A moving surface on the right panel of a drone's V-tail. Two sit end to end on each panel, so 100 of this hand are needed a year.

- Datum: hinge axis, and the end nearer the tail's top.
- Bay between fixed faces: 424.7 mm long. It hardly grows with heat; surfaces go from 20 to 50 °C.
- Hinge: one 3 mm rod through the full length.
- Trailing edge 79 mm behind the axis. The panel is 13 mm thick at the axis, and its skins end 4.5 mm ahead of it.
- Control lever: a tongue 3 mm thick, 9 to 23 mm behind the axis, bonded in from the inner face, 395 mm from the datum end.
- Swing ±25°.
- Torque: 0.6 N m from the air, 2.5 N m if the servo stalls.
- Light, because it sits far behind the balance point.

So far aft, each gram needs ballast in the nose. The surface is a hollow PA12 print with walls of about 0.9 mm, which no simple tool could form in one piece.

It is 422.9 mm long. Nylon grows about 0.1 mm per metre per degree, so 30 °C adds 1.3 mm, and the bay leaves 1.8 mm.

The nose is round about the hinge axis, 6.6 mm in radius. It lies flush with the panel and turns under the edges of its skins, and the gap there doesn't widen as it swings. Straight flanks run to a 1.6 mm trailing edge, which survives handling.

Inside, two thin ribs at the thirds hold the flanks apart, and 4 mm end walls carry the rod. At the lever stands a solid block 8 mm wide with a slot for the tongue, so the servo's torque enters solid nylon.

A 3.3 mm bore takes the hinge rod. A 4 mm bore beside it joins all the chambers, so loose powder can be blown out.

The part in build123d (millimetres):

```python
"""Ruddervator right. The hinge axis lies at y = 166, and y points aft.
The end nearer the tail's top is at x = 0, the part runs from there towards -x, and its inner face looks to -z."""

import math
from functools import cache
from build123d import *

GLUE = 0.1
SKIN = 0.8
LAND = 6
TAIL_FOIL = ((0, 0), (0, 0.042), (0.07, 0.0734), (0.24, 0.06))
RIB = 3
END_GAP = 0.8
HINGE_ROD = 3
SURFACE_WALL = 0.9
EYE_R = 3.2
EYE_T = 3
HORN_T = 3
HORN_TONGUE = (9, 23)
TAIL_CHORD = 245
TAIL_HINGE = 166
TAIL_IN = 78
TAIL_OUT = 930
TAIL_MID = (TAIL_IN + TAIL_OUT) / 2
RUDDER_LENGTH = TAIL_MID - TAIL_IN - RIB / 2 - 2 * END_GAP
RUDDER_HORN = 395
ADD = Mode.ADD
CUT = Mode.SUBTRACT
ON_BASE = (Align.CENTER, Align.CENTER, Align.MIN)
Y = Vector(0, 1, 0)
Z = Vector(0, 0, 1)


def rod(d, a, b, mode=ADD):
    a, b = Vector(a), Vector(b)
    with Locations(Plane(a, z_dir=b - a)):
        Cylinder(d / 2, (b - a).length, align=ON_BASE, mode=mode)


def bore(d, a, b):
    rod(d, a, b, CUT)


def slab(w, h, r, z0, z1, at=(0, 0), plane=Plane.XY, mode=ADD):
    """A rectangle with round corners, from z0 to z1."""
    with BuildSketch(plane.offset(z0)) as outline:
        with Locations(at):
            RectangleRounded(w, h, r)
    extrude(outline.sketch, z1 - z0, dir=plane.z_dir, mode=mode)


def solve(f, lo, hi):
    """Where f changes sign between lo and hi."""
    for _ in range(40):
        mid = (lo + hi) / 2
        lo, hi = (mid, hi) if (f(mid) > 0) == (f(lo) > 0) else (lo, mid)
    return (lo + hi) / 2


def spline(points, tangents=None, steps=None):
    return Edge.make_spline([Vector(p) for p in points], tangents, parameters=steps or list(range(len(points))), scale=False)


def lines(*points):
    return [Edge.make_line(a, b) for a, b in zip(points, points[1:])]


def bezier(shape, t):
    while len(shape) > 1:
        shape = [(a[0] + t * (b[0] - a[0]), a[1] + t * (b[1] - a[1])) for a, b in zip(shape, shape[1:])]
    return Vector(*shape[0])


class Foil:
    """A panel's sections. Offsets count outward from the inside of its skin."""

    def __init__(self, upper, lower, chord, taper=0.0, sweep=0.0):
        self.shape, self.root, self.taper, self.sweep = {1: upper, -1: lower}, chord, taper, sweep

    def chord(self, x):
        return self.root - self.taper * x

    def nose(self, x):
        return self.sweep * x

    def at(self, x, fraction):
        return self.nose(x) + fraction * self.chord(x)

    def height(self, x, y, side):
        shape, c = self.shape[side], self.chord(x) - SKIN - LAND
        s = (y - self.nose(x) - SKIN) / c
        if s >= shape[-1][0]:
            return side * c * shape[-1][1] * (1 - s) / (1 - shape[-1][0])
        return side * c * bezier(shape, solve(lambda t: bezier(shape, t).X - s, 0, 1)).Y

    def flank(self, x, side, off, stop=None):
        shape, c, y0 = self.shape[side], self.chord(x) - SKIN - LAND, self.nose(x) + SKIN
        rates = [(b[0] - a[0], b[1] - a[1]) for a, b in zip(shape, shape[1:])]
        points, steps = [], 12
        for k in range(steps + 1):
            p, t = bezier(shape, k / steps) * c, bezier(rates, k / steps).normalized()
            points.append(Vector(x, y0 + p.X - off * t.Y, side * (p.Y + off * t.X)))
        ends = [Vector(0, r[0], side * r[1]) * (c * len(rates) / steps) for r in (rates[0], rates[-1])]
        last = points[-1]
        end = Vector(x, y0 + c, side * off) if stop is None else Vector(x, stop, last.Z + (stop - last.Y) * ends[1].Z / ends[1].Y)
        return [spline(points, ends), Edge.make_line(last, end)], points[0], end

    def skin(self, x, side, outside=SKIN, inside=0.0):
        (outer, a, b), (inner, c, d), end = self.flank(x, side, outside), self.flank(x, side, inside, self.at(x, 0.92) if inside else None), self.at(x, 1)
        return Wire([*outer, *lines(b, (x, end, side * outside), (x, end, 0), *([(x, d.Y, 0)] if inside else []), d), *inner, *lines(c, a)])

    def outside(self, x, off=SKIN):
        (upper, _, a), (lower, _, b), end = self.flank(x, 1, off), self.flank(x, -1, off), self.at(x, 1)
        return Wire([*upper, *lines(a, (x, end, off), (x, end, -off), b), *lower])

    def inside(self, x, off=-GLUE, stop=None):
        stop = stop or self.at(x, 0.93)
        (upper, _, a), (lower, _, b) = self.flank(x, 1, off, stop), self.flank(x, -1, off, stop)
        return Wire([*upper, *lines(a, b), *lower])


def ruled(*wires):
    return Solid.make_loft(list(wires), ruled=True)


FIN = Foil(TAIL_FOIL, TAIL_FOIL, TAIL_CHORD)
RUDDER_R = FIN.height(0, TAIL_HINGE, 1) + SKIN


def surface_section(hinge, r, end, tail=SKIN):
    """A control surface: a round nose about the hinge, and straight flanks to its trailing edge."""
    def touch(side):
        to = complex(end.Y - hinge.Y, end.Z + side * tail - hinge.Z)
        turn = math.atan2(to.imag, to.real) + side * math.acos(r / abs(to))
        return hinge + Vector(0, math.cos(turn), math.sin(turn)) * r

    return Wire([Edge.make_three_point_arc(touch(1), hinge - Y * r, touch(-1)), *lines(touch(-1), end - Z * tail, end + Z * tail, touch(1))])


def surface(station, x0, x1, horn, eyes=()):
    """A hollow control surface with ribs, a block for its horn, a bore for its hinge rod and slots for hinge eyes."""
    def hollow(x):
        hinge, r, end = station(x)
        return surface_section(hinge, r - SURFACE_WALL, end + (hinge - end) * (0.6 / (r - SKIN)), 0.4)

    add(ruled(surface_section(*station(x0)), surface_section(*station(x1))))
    at = horn.position.X
    walls = sorted([(x0, x0 + 4), (x1 - 4, x1), (at - 4, at + 4), *[(eye.position.X - 5, eye.position.X + 5) for eye in eyes],
                    *[(x0 + k * (x1 - x0) / 3, x0 + k * (x1 - x0) / 3 + 2) for k in (1, 2)]])
    for (_, a), (b, _) in zip(walls, walls[1:]):
        add(ruled(hollow(a), hollow(b)), mode=CUT)
    (a, _, a_end), (b, _, b_end) = station(x0 - 1), station(x1 + 1)
    bore(HINGE_ROD + 0.3, a, b)
    bore(4, a + (a_end - a).normalized() * 5.2, b + (b_end - b).normalized() * 5.2)  # lets the powder out
    slab(HORN_T + 2 * GLUE, HORN_TONGUE[1] - HORN_TONGUE[0] + 2 * GLUE, 0.1, -12, 1 + GLUE, (0, sum(HORN_TONGUE) / 2), Plane(horn), CUT)
    for eye in eyes:
        slab(EYE_T + 1.6, 2 * EYE_R + 9, 0.5, -9, 9, (0, -3.7), Plane(eye), CUT)


@cache
def make_ruddervator_left():
    with BuildPart() as p:
        surface(lambda x: (Vector(x, TAIL_HINGE, 0), RUDDER_R, Vector(x, TAIL_CHORD, 0)), 0, RUDDER_LENGTH, Pos(RUDDER_HORN, TAIL_HINGE, 0))
    return p.part


left = make_ruddervator_left()

with BuildPart() as p:
    add(mirror(left, Plane.YZ, mode=Mode.PRIVATE))

result = p.part
```
